- Joins a conveyor roller's tubular shell to its axle, one at each end.
- Shell: aluminium, 103 mm outside at its end, with a seat of 96.00 mm bore, 14 mm deep.
- Axle: stainless steel, ground seat of 25.04 mm, with a 28 mm shoulder at the inner end of the shell's seat.
- Torque from axle to shell: 50 N m peak.
- Belt tension: about 750 N across each disc, turning at 93 rpm.
- Shell and axle must run true to each other, or the belt wanders.
- No part may stand out beyond the shell's end.
- Dry hall, long shifts. The yearly need is 160.

Two press fits carry the torque without keys or screws, which would add work and could come loose. The disc is turned from 6061 aluminium, like the shell, so the outer fit does not change with temperature. Rim and bore are cut in one chucking, so they run true to each other.

The disc is 14 mm thick and fills the shell's seat to its end. Its 25 mm bore is 0.04 mm smaller than the axle. That gives about 64 N/mm² of pressure, and at a friction of 0.12 some 100 N m. The rim is 96.08 mm, 0.08 mm over the seat. The thin shell yields more, so the pressure is only about 4 N/mm², but on the larger radius it still holds about 85 N m. Either fit alone on one disc exceeds the 50 N m.

Small chamfers on the leading face guide both fits.

The model, in CadQuery:

```python
"""Roller disc."""

import cadquery as cq

PRESS = 0.04
ROLLER_SEAT = (96, 14)
AXLE_SEAT = 25

DISC_R = ROLLER_SEAT[0] / 2 + PRESS
DISC_OUTSIDE = [(DISC_R - 0.3, 0), (DISC_R, 0.8), (DISC_R, ROLLER_SEAT[1])]
DISC_INSIDE = [(AXLE_SEAT / 2, ROLLER_SEAT[1]), (AXLE_SEAT / 2, 0.5), (AXLE_SEAT / 2 + 0.5, 0)]

disc = (
    cq.Workplane("XZ")
    .polyline(DISC_OUTSIDE + DISC_INSIDE)
    .close()
    .revolve(360, (0, 0, 0), (0, 1, 0))
)

result = disc
```
